Each motor of a 19 g toy quadcopter needs a landing leg that also holds the rotor guard. Datum: the motor's axis, ground z 0, x outboard; mm.

The leg goes on from above, without tools or loose fasteners. It can grip the round motor cap, 8.3 across at z 18.8 and 8.2 at z 21.6. Below the cap the motor's pod goes on, at most 8.3 across down to z 14.8 and 7.7 from there to its foot at z 5.8. Inboard, an arm about 5 wide joins the cap, with its top at z 20.5 and a flat underside at z 14.85 from x −5.2 outward. A wire duct 3.5 wide continues below it. The propeller hub turns from z 24.4.

The guard's ring is a 1.4 bar crossing at x 18.5, z 21.3, with stops 3.1 apart. It must press in from above and pull out by hand.

A level landing puts 0.46 N on each foot, and a 9 N knock on top of the guard about 2.25 N on each of its four ring joints. 400,000 a year.

Snapping on and springing at the foot both call for polypropylene. It is moulded with the parting in the plane of the loop; one slide bores the collar and another forms the saddle over the arm.

The collar's bore is 8.5 mm and narrows upward like the cap. Three ribs squeeze the cap by 0.15 mm each, to keep the leg from rocking; how well they hold under a landing is to be tested. Two prongs straddle the arm, and their barbs catch about 0.5 mm under it, clear of the duct.

From the collar a 1.2 mm bar runs down as a post, round a foot of 2.4 mm radius and up in a bow to the ring. If the post took the whole landing, 0.46 N × 2.4 mm would give about 7 MPa with the direct load, against a yield near 30 MPa.

A stay, 2.0 mm deep at the post, ties the clip back. Its bending under ring knocks is to be tested. The clip is 2.8 mm wide with a 1.15 mm mouth, and a slot below the bar lets its jaws open.

The model, in build123d:

```python
"""Leg."""

from functools import cache
from math import radians, sqrt, tan
from build123d import *

PITCH = 33
POD_AT = PITCH / sqrt(2)
DRAFT = 1
ARM = ((-2.6, 2.25, 20.4), (-5.2, 2.35, 20.5), (-8.6, 3.75, 22.15), (-12.8, 5.0, 22.7))  # place, half width, top
ARM_BOTTOM = 14.8
BAND_R = 4.15
CATCH_W, CATCH_AT = 5.0, -5.2
RING_D, RING_BAR, RING_Z = 85, 1.4, 21.3
RING_R = (RING_D - RING_BAR) / 2
LEG_BAR, POST_AT, FOOT_R = 1.2, 6.0, 2.4
LEG_BOW = ((11.9, 6.1), (13.1, 9.3), (15.4, 12.7), (17.6, 15.9), (18.3, 17.7))
STAY_Z, STAY_BAR, STAY_ROOT, STAY_FLARE = 19.3, 1.1, 2.0, 4
COLLAR_R, COLLAR_WALL, COLLAR_Z, COLLAR_TOP = 4.25, 0.73, 19.0, 21.9
COLLAR_SHIFT, STEP_AT, STEP_TOP = -0.35, 0.2, 21.2  # its outside is set inboard, where it steps down and runs into the prongs
COLLAR_GRIP, GRIP_W, GRIP_ANGLES = 0.15, 0.6, (0, 100, -100)  # three ribs in the bore squeeze the cap
HEEL_W, HEEL_Z = 3.4, 18.0
PRONG_GAP, PRONG_TIP, BARB, CATCH_GAP = CATCH_W + 0.1, 11.4, 0.6, 0.1
PRONG_EDGE, PRONG_KNEE, PRONG_END, PRONG_BLEND = -2.2, 14.4, -2.9, 1.5
CLIP_AT, CLIP_R, CLIP_W, CLIP_FOOT = RING_R - POD_AT, 1.55, 2.8, 2.5
CLIP_MOUTH, CLIP_SLOT = 1.15, 1.7  # each jaw gives 0.125 at 2.5 N and stays under its yield


def level(z):
    return Plane.XY.offset(z)


def turned(points, *fillets):
    """A body of revolution about z; fillets are (point, radius)."""
    with BuildPart() as part:
        with BuildSketch(Plane.XZ) as sketch:
            Polygon(*points, align=None)
            for point, radius in fillets:
                fillet(sketch.vertices().sort_by_distance(point)[0], radius)
        revolve(axis=Axis.Z)
    return part.part


def bar(path, d, seam=(0, 0, 1)):
    """A round bar along a path."""
    way = path % 0
    with BuildPart() as part:
        with BuildSketch(Plane(path @ 0, x_dir=Vector(seam) - way * way.dot(Vector(seam)), z_dir=way)):
            Circle(d / 2)
        sweep(path=path, transition=Transition.RIGHT)
    return part.part


def collar_bore(bottom=PRONG_TIP - 1):
    """It narrows upward like the cap. Its three ribs grip the cap up to the collar's top, the outboard one from the heel, to keep the leg from rocking."""
    flare = (COLLAR_Z - bottom) * tan(radians(DRAFT))
    with BuildPart() as bore:
        with BuildSketch(level(bottom)):
            Circle(COLLAR_R + flare)
        extrude(amount=COLLAR_TOP + 1 - bottom, taper=DRAFT)
        for angle in GRIP_ANGLES:
            foot = COLLAR_Z if angle else HEEL_Z
            with BuildSketch(level(foot).rotated((0, 0, angle))):
                with Locations((BAND_R - COLLAR_GRIP, 0)):
                    Rectangle(1, GRIP_W, align=(Align.MIN, Align.CENTER))
            extrude(amount=COLLAR_TOP + 1 - foot, taper=-DRAFT, mode=Mode.SUBTRACT)
    return bore.part


def saddle(length=5):
    """The room for the arm between the prongs. Their barbs ride down over it on long ramps and catch under it."""
    half, catch, top = PRONG_GAP / 2, ARM_BOTTOM + 0.05 - CATCH_GAP, ARM[1][2]
    side = [(half + 0.4, PRONG_TIP - 1), (half - BARB, catch - 0.6), (half - BARB, catch), (half, catch), (half, top)]
    with BuildPart() as room:
        with BuildSketch(Plane.YZ.offset(-2)) as sketch:
            Polygon(*side, *((-y, z) for y, z in reversed(side)), align=None)
            fillet(sketch.vertices().group_by(Axis.Y)[-1], 1.2)
        extrude(amount=-length, taper=-DRAFT / 2)
    return room.part


@cache
def leg_frame():
    """The leg before its collar is bored."""
    outer = COLLAR_R + COLLAR_WALL - COLLAR_SHIFT
    foot_z = FOOT_R + LEG_BAR / 2
    with BuildLine(Plane.XZ) as loop:
        Line((POST_AT, COLLAR_TOP), (POST_AT, foot_z))
        foot = CenterArc((POST_AT + FOOT_R, foot_z), FOOT_R, 180, 163)
        Spline(foot @ 1, *LEG_BOW, (CLIP_AT, STAY_Z + 0.1), tangents=(foot % 1, (0, 1)))
    with BuildPart() as brow:
        with Locations((COLLAR_SHIFT, 0)):
            add(turned([(0, COLLAR_Z), (outer, COLLAR_Z), (outer, COLLAR_TOP), (0, COLLAR_TOP)], ((outer, COLLAR_TOP), 0.3)))
        split(bisect_by=Plane((STEP_AT, 0, COLLAR_TOP), z_dir=(1, 0, -0.5)))
    with BuildPart() as side_view:
        edge = {(PRONG_END, PRONG_TIP): 0.6, (PRONG_EDGE - 0.1, PRONG_KNEE): 8, (PRONG_EDGE, COLLAR_Z): PRONG_BLEND}  # corner: radius
        with BuildSketch(Plane.XZ) as sketch:
            Polygon((CATCH_AT, PRONG_TIP), *edge, (outer, COLLAR_Z), (outer, COLLAR_TOP + 1), (CATCH_AT, COLLAR_TOP + 1), align=None)
            for corner, radius in edge.items():
                fillet(sketch.vertices().sort_by_distance(corner)[0], radius)
        extrude(amount=outer + 1, both=True)
        with Locations((0, 0, HEEL_Z)):
            Box(outer, HEEL_W, COLLAR_TOP - HEEL_Z, align=(Align.MIN, Align.CENTER, Align.MIN))
    with BuildPart() as collar:
        with Locations((COLLAR_SHIFT, 0)):
            add(turned([(0, PRONG_TIP - 1), (outer - 0.7, PRONG_TIP - 1), (outer, PRONG_KNEE), (outer, STEP_TOP), (0, STEP_TOP)], ((outer, PRONG_KNEE), 12), ((outer, STEP_TOP), 0.7)))
        add(brow.part)
        add(side_view.part, mode=Mode.INTERSECT)
    with BuildPart() as stay:
        for x, depth in ((POST_AT, STAY_ROOT), (POST_AT + STAY_FLARE, STAY_BAR + 0.1), (CLIP_AT - 0.4, STAY_BAR + 0.05)):
            with BuildSketch(Plane.YZ.offset(x)):
                with Locations((0, STAY_Z)):
                    Ellipse(depth / 2, STAY_BAR / 2, rotation=90)
        loft(ruled=True)
    with BuildPart() as clip:
        with BuildSketch(Plane.XZ) as sketch:
            with Locations((CLIP_AT, RING_Z)):
                Circle(CLIP_R)
                Trapezoid(2 * CLIP_R - 0.1, CLIP_FOOT, 76, align=(Align.CENTER, Align.MIN), rotation=180)
                Circle(RING_BAR / 2 + 0.01, mode=Mode.SUBTRACT)
                side = [(0.3, -CLIP_SLOT), (0.4, -0.4), (CLIP_MOUTH / 2, 0), (CLIP_MOUTH / 2, 0.7), (1.0, 1.7)]
                Polygon(*side, *((-x, z) for x, z in reversed(side)), align=None, mode=Mode.SUBTRACT)
        extrude(amount=CLIP_W / 2, both=True)
    with BuildPart() as leg:
        add(collar.part)
        add(bar(loop.wire(), LEG_BAR, (0, 1, 0)))
        with Locations((POST_AT, 0, COLLAR_Z - 0.2)):
            Box(2, 0.9, COLLAR_TOP - COLLAR_Z + 0.1, align=(Align.MAX, Align.CENTER, Align.MIN))
        add(stay.part)
        add(clip.part)
    return leg.part


with BuildPart() as leg:
    add(leg_frame())
    add([collar_bore(), saddle()], mode=Mode.SUBTRACT)

result = leg.part
```
